Room air enters a ventilated gas cabinet through an adjustable register low in its door. This is the register's fixed plate; a shutter slides behind it to set the opening.

Sizes are from the register's centre.
- Open area: at least 0.02 m².
- Shutter: 310 x 166, sliding 6 to each side of the middle. It will get the same openings as this plate, offset by half its travel, and must close them all.
- Knob: an M4 screw through the centre, with a 9 mm collar. It moves with the shutter and clamps it against this plate from the front.
- Frame: lies in front, 350 x 210 outside with a 312 x 164 window. The plate must not show beyond it.
- Door cut-out behind: 322 x 166.6, to be covered.
- Fixing: four M4 screws, 326 x 180 apart, pass through the frame, this plate and the door.
- Indoors, visible, adjusted by hand.
- 200 a year.

The shutter's travel sets the pattern. With 12 mm of travel the slots can be 12 wide, and the webs between them must be at least as wide to hide the shutter's slots. I make the webs 13, a pitch of 25. Twelve slots span 287 mm, which the 310 shutter still covers at either end of its travel; a thirteenth would make 312.

Two rows of slots 70 high, with rounded corners, give 24 x 837 = 20,100 mm², just over the 0.02 m² asked. Between the rows stays a 14 mm rib for the knob. Its slot, 16.5 x 4.5, lets the M4 screw travel the full 12, and the 9 mm collar bears on the metal on both sides.

The plate carries almost no load, so 1.5 mm cold-rolled DC01 is enough; it is flat, cheap and takes powder coat well. It has the frame's own outline, 350 x 210, and covers the door's cut-out. At 200 a year a laser cuts the slots without a punching tool.

The part in CadQuery (millimetres):

```python
"""Grille plate."""

import cadquery as cq

THIN = 1.5
CLEAR = {3: 3.4, 4: 4.5, 5: 5.5, 6: 6.6, 8: 9, 12: 14}
GRILLE = (350, 210, 10)
GRILLE_SCREWS = (326, 180)
SLOT, SLOT_PITCH, SLOT_COUNT = (12, 70), (25, 84), (12, 2)

slots = (
    cq.Workplane("XY")
    .rarray(*SLOT_PITCH, *SLOT_COUNT)
    .rect(*SLOT)
    .extrude(THIN)
    .edges("|Z")
    .fillet(2)
)

plate = (
    cq.Workplane("XY")
    .rect(GRILLE[0], GRILLE[1])
    .extrude(THIN)
    .edges("|Z")
    .fillet(5)
    .cut(slots)
    .faces(">Z")
    .workplane(origin=(0, 0, 0))
    .slot2D(SLOT[0] + CLEAR[4], CLEAR[4])
    .cutThruAll()
    .faces(">Z")
    .workplane(origin=(0, 0, 0))
    .rarray(*GRILLE_SCREWS, 2, 2)
    .hole(CLEAR[4])
)

result = plate
```
